Job: close the rear of a 95 mm joint drive and hold its driver board down. The drive sits in the hips and waist of a walking robot, used indoors and roughly.

All heights are from the board's underside, which rests on the drive's rear rim (80 inside, 95 outside).

- Board: 91 in diameter, 1.6 thick.
- Three M2.5 screws on an 86 circle at 60°, 180° and 300°. They pass slots in the board; their threads start 7 below the datum.
- Bus socket on the board: 14 radially by 40 across, its middle 33.5 from the axis at 0°, top at 9. Plugs enter from above or leave outward.
- Three live phase sockets on the board: 4.5 across, on a 60 circle at 90°, 180° and 270°, top at 5.
- Turning parts: a magnet ring of 34 up to height 4.4, and a tube of 15 up to 6.
- A rubber grommet for the cables snaps into an 18 hole in a 1.5 wall, on the axis.

Keep it low, since its height lengthens the joint. Quantity: 750 a year.

The board must be clamped without a second set of fixings, so the cap's own three screws do it. At each screw a lobe reaches in from the rim and presses on the board's upper face. The cap's edge stops 0.2 mm short of the drive's rim, so that the lobes bear first. A 1.6 board may be 0.16 thinner, so the step from the edge up to the lobes is held to 1.4 +0/-0.1, which leaves at least 0.04.

I mill it from 7075 plate: the pocket, lobes and socket notch are all open to a cutter, and a die would not pay at this number. Tumbling and anodising follow.

The roof is 1.5 mm, as the grommet needs, and its underside is at height 6.5, which clears the magnet ring by 2.1 and the live phase sockets by 1.5. The outer face is at 8. The socket is taller than that, so its notch is open through both roof and rim and takes straight or angled plugs. The M2.5 heads lie in 5.1 mm counterbores, just below the surface.

The model, in CadQuery:

```python
"""Medium drive cap. Heights run from the drive's output bearing to the cap's outer face; the board's underside lies at z = 70."""

import math
import cadquery as cq


def polar(r, angle):
    return r * math.cos(math.radians(angle)), r * math.sin(math.radians(angle))


CAP_HIGH, CAP_SKIN, BOARD_T = 8, 1.5, 1.6
d = 95
tube = 15
board_z = 70
length = board_z + CAP_HIGH
board_d = d - 4
socket_wide, socket_deep = 40, 14
socket_r = d / 2 - 14

inner, lobe = board_d / 2 + 0.3, 86 / 2

# The room inside the cap leaves a lobe around each of the three screws
room_r, lobe_r = inner - 2, 3.2 + 2
half = math.degrees(math.acos((room_r**2 + lobe**2 - lobe_r**2) / (2 * room_r * lobe)))
room = cq.Workplane("XY", origin=(0, 0, board_z)).moveTo(*polar(room_r, 60 - half))
for angle in (60, 180, 300):
    room = room.threePointArc(polar(lobe - lobe_r, angle), polar(room_r, angle + half))
    room = room.threePointArc(polar(room_r, angle + 60), polar(room_r, angle + 120 - half))
room = room.close().offset2D(2, "arc").extrude(CAP_HIGH - CAP_SKIN)

board = cq.Workplane("XY", origin=(0, 0, board_z)).circle(inner).extrude(BOARD_T)
harness = cq.Workplane("XY", origin=(0, 0, board_z)).circle((tube + 3) / 2).extrude(CAP_HIGH)

socket_u = socket_r - socket_deep / 2 - 0.7
socket = (
    cq.Workplane("XY", origin=(socket_u, 0, board_z))
    .box(d - socket_u, socket_wide + 1.4, CAP_HIGH, centered=(False, True, False))
    .edges("|Z")
    .fillet(2)
)

piece = (
    cq.Workplane("XY", origin=(0, 0, board_z + 0.2))
    .circle(d / 2)
    .extrude(CAP_HIGH - 0.2)
    .cut(board)
    .cut(room)
    .cut(harness)
    .cut(socket)
)

# M2.5 cap screws, ISO 4762
result = (
    piece.copyWorkplane(cq.Workplane("XY", origin=(0, 0, length)))
    .polarArray(lobe, 60, 360, 3)
    .cboreHole(2.9, 4.5 + 0.6, 2.8)
)
```
